- Job: the rear floor of a wheeled robot base, behind a rocking axle plate that cuts it off from the main floor.
- Datum: robot's vertical axis, x right, y back. Everything stands on its top face, 45 mm above the ground.
- Pivot yoke: two M6 screws from below at (±20, 179). It pulls up with 414 N when the rear wheels carry the whole robot.
- Posts to the upper deck: M6 screws from below at (±76, 206).
- Bumper carriers: M6 screws from above at (±106.1, 230.5).
- Charging block: body 70 × 36 passes through at (0, 218); M4 screws from above at (±43, 218).
- Keep clear of the rocking plate, whose rear edge is at y = 166 and whose two rear corners, near x = ±98, reach y = 169.5, and of two wheel bays 144 wide on the 45 degree diagonals, starting 191 from the axis.
- A moving skirt comes in to y = 253.
- 200 a year, indoors.

The part has to carry the yoke's pull sideways to two posts and give threads to the bumper carriers and charging block. A flat plate does both. I take 10 mm mild steel, laser-cut, then drilled and tapped in a jig and zinc plated. The weight is welcome this low in a tall robot.

The weakest section runs through a yoke screw and the charging opening, where 38 mm of width is left. Each screw brings 207 N at 56 mm from its post: 11,600/(38 × 10²/6) = 18 MPa. Strength would allow thinner plate, but 10 mm gives the M6 screws ample thread without nuts underneath.

The front edge stays 3 mm behind the rocking plate. The sides follow the wheel bays, so the plate widens to about 260 mm at the back. Its curved rear edge reaches y = 252, just inside the skirt's travel. The opening is 72 × 38, which leaves 1 mm round the charging block.

The model, in build123d:

```python
"""Chassis tail. Behind the rocker. The yoke, two posts and both rear bumper tabs join it to the rest. Here z = 0 is its underside, 35 above the ground"""

import math
from build123d import *

CLEAR = {3: 3.4, 4: 4.5, 5: 5.5, 6: 6.6, 8: 9.0}
DOWEL_TIGHT = 0.02
CORNER_RATIO, SIDE_RATIO = 0.7, 2  # radii of the base's corners and sides, over its half width
WHEEL_ANGLES = (225, 315, 45, 135)
HOUSING_U = 150
HOUSING_L = 40
FOOT_V = 42
FOOT_SCREWS = (10, 30)
DOWEL_D = 5
CHASSIS_T = 10
CHASSIS_HALF = 252
WHEEL_SLOT = (191, 72)  # from u, half width; it is open to the outside
ROCKER_Y, ROCKER_HALF, ROCKER_PAD, ROCKER_GAP = 141, 25, (140, 190, 52), 3
SCREW_RELIEF, INLET = (20, 66), (20, 6, 100, 10)  # the inlet: pitch, slots, length, width
YOKE_SCREWS = (40, 76)
POST_X = 76
POST_Y = (-206, 0, 206)
BATTERY, BATTERY_AT, BATTERY_ANGLES, BATTERY_PLAY, GUIDE_U = (122, 110, 93), 171, (0, 180, 270), 0.5, 160
BATTERY_SLOTS = (32, 3, 96, 22)
PLUG_BODY = (14, 40, 34)
PLUG_EAR = 26
HANDLE_SCREW = (11.5, 22)
TAB_SCREW = (238, 88)
TAB_SPACER = (6.4, 12, 10)
DOCK_Y, DOCK, DOCK_EAR = 218, (70, 36), 43
FLOOR_LAMP_AT = 235
DECK_LAMP_AT = 214
LAMP_HOLES = 58
LAMP_WAY = (230, 90)
GROMMET = (12, 15, 1)
FLOOR_LAMPS = (0, 180, 270)
DECK_LAMPS = range(-45, 270, 45)
UP = (0, 0, 1)


def sin(degrees):
    return math.sin(math.radians(degrees))


def cos(degrees):
    return math.cos(math.radians(degrees))


def turned(point, degrees):
    x, y = point
    return x * cos(degrees) - y * sin(degrees), x * sin(degrees) + y * cos(degrees)


def both(*points):
    """The points and their mirror images in x."""
    return [(s * p[0], *p[1:]) for p in points for s in (1, -1)]


def around(angles, x, y, z):
    """A place, turned about z by each of the angles."""
    return [Rot(0, 0, a) * Pos(x, y, z) for a in angles]


def plan(half, z=0, inset=0):
    """The base's outline: four flat arcs and four corner arcs."""
    side, corner = SIDE_RATIO * half, CORNER_RATIO * half
    back = side - half
    centre = (math.sqrt(2 * (side - corner) ** 2 - back ** 2) - back) / 2
    reach = (side - inset) / (side - corner)
    a, b = centre * reach, (centre + back) * reach - back
    diagonal = centre + (corner - inset) * cos(45)
    arcs = [((b, -a), (half - inset, 0), (b, a)), ((b, a), (diagonal, diagonal), (a, b))]
    return Wire([Edge.make_three_point_arc(*[(*turned(p, turn), z) for p in arc]) for turn in (0, 90, 180, 270) for arc in arcs])


def on_axles(points, angles=WHEEL_ANGLES):
    """Points given as (u, v), at each of the axles."""
    return [turned(p, a) for a in angles for p in points]


def grid(x, y, at=(0, 0)):
    return [(at[0] + i * x / 2, at[1] + j * y / 2) for i in (-1, 1) for j in (-1, 1)]


def holes(points, d):
    """Round holes in the sketch that is open."""
    with Locations(*points):
        Circle(d / 2, mode=Mode.SUBTRACT)


FOOT_HOLES = [(HOUSING_U + u, v) for u in FOOT_SCREWS for v in (-FOOT_V, FOOT_V)]
FOOT_DOWELS = [(HOUSING_U + HOUSING_L / 2, v) for v in (-FOOT_V, FOOT_V)]
FRONT_AXLES, REAR_AXLES = WHEEL_ANGLES[:2], WHEEL_ANGLES[2:]
POST_POINTS = both(*[(POST_X, y) for y in POST_Y])
YOKE_POINTS = grid(*YOKE_SCREWS, (0, ROCKER_Y))
PACK_END, PLUG_U = BATTERY_AT + BATTERY[0] / 2, BATTERY_AT - (BATTERY[0] + PLUG_BODY[0]) / 2
PLUG_POINTS, HANDLE_POINTS, GUIDE_POINTS = (on_axles([(u, -v), (u, v)], BATTERY_ANGLES) for u, v in (
    (PLUG_U, PLUG_EAR), (PACK_END + HANDLE_SCREW[0], HANDLE_SCREW[1]), (GUIDE_U, (BATTERY[1] + TAB_SPACER[1]) / 2 + BATTERY_PLAY)))
TAB_HOLES = [(TAB_SCREW[0], s * TAB_SCREW[1]) for s in (-1, 1)]
FLOOR_LAMP_POINTS, DECK_LAMP_POINTS = (on_axles([(u, -LAMP_HOLES), (u, LAMP_HOLES)], angles) for u, angles in ((FLOOR_LAMP_AT, FLOOR_LAMPS), (DECK_LAMP_AT, DECK_LAMPS)))
LAMP_ENDS = [(270, -1), (270, 1), (0, -1), (0, 1), (180, -1)]  # where the chain of floor lamps is plugged: lamp, end
FLOOR_LAMP_WAYS = [turned((LAMP_WAY[0], end * LAMP_WAY[1]), a) for a, end in LAMP_ENDS]
DOCK_POINTS = both((DOCK_EAR, DOCK_Y))
CHASSIS_TAPS = {6: on_axles(FOOT_HOLES, FRONT_AXLES) + on_axles(TAB_HOLES) + GUIDE_POINTS, 4: DOCK_POINTS + HANDLE_POINTS + PLUG_POINTS, 3: FLOOR_LAMP_POINTS}


def rocker_outline():
    u0, u1, v = ROCKER_PAD
    near, far = ROCKER_Y - ROCKER_HALF, ROCKER_Y + ROCKER_HALF
    right = [(u0 / cos(45) - near, near), turned((u0, -v), 45), turned((u1, -v), 45), turned((u1, v), 45), (far - v / cos(45), far)]
    with BuildSketch() as outline:
        Polygon(*right, *[(-x, y) for x, y in reversed(right)], align=None)
        fillet(outline.vertices(), 4)
    return outline.sketch


def chassis_faces():
    """The floor of the base, which the rocker and the rear wheels' slots part in two: the chassis, and its tail."""
    u, v = WHEEL_SLOT
    with BuildSketch() as openings:
        with PolarLocations(u + v, 4, 45):
            RectangleRounded(2 * v, 2 * v, 6)
        add(offset(rocker_outline(), ROCKER_GAP, mode=Mode.PRIVATE))
        with Locations(*around(REAR_AXLES, ROCKER_PAD[0], 0, 0)):
            RectangleRounded(*SCREW_RELIEF, 4)
        with Locations(*around(BATTERY_ANGLES, BATTERY_AT, 0, 0)):  # the batteries slide on the ribs between these
            with GridLocations(0, BATTERY_SLOTS[0], 1, BATTERY_SLOTS[1]):
                SlotOverall(*BATTERY_SLOTS[2:])
        with GridLocations(INLET[0], 0, INLET[1], 1):
            SlotOverall(*INLET[2:], rotation=90)
        with Locations((0, DOCK_Y)):
            RectangleRounded(DOCK[0] + 2, DOCK[1] + 2, 4)
    with BuildSketch() as floor:
        add(Face(plan(CHASSIS_HALF)))
        add(openings.sketch, mode=Mode.SUBTRACT)
        fillet([p for p in floor.vertices() if math.hypot(p.X, p.Y) > CHASSIS_HALF and abs(abs(abs(p.X) - abs(p.Y)) * cos(45) - v) < 0.01], 4)
        holes(POST_POINTS + YOKE_POINTS, CLEAR[6])
        holes(FLOOR_LAMP_WAYS, GROMMET[0])
        holes(on_axles(FOOT_DOWELS, FRONT_AXLES), DOWEL_D - DOWEL_TIGHT)
        for size, points in CHASSIS_TAPS.items():
            holes(points, size)
    return floor.faces().sort_by(Axis.Y)


with BuildPart() as tail:
    extrude(chassis_faces()[-1], amount=CHASSIS_T, dir=UP)

result = tail.part
```
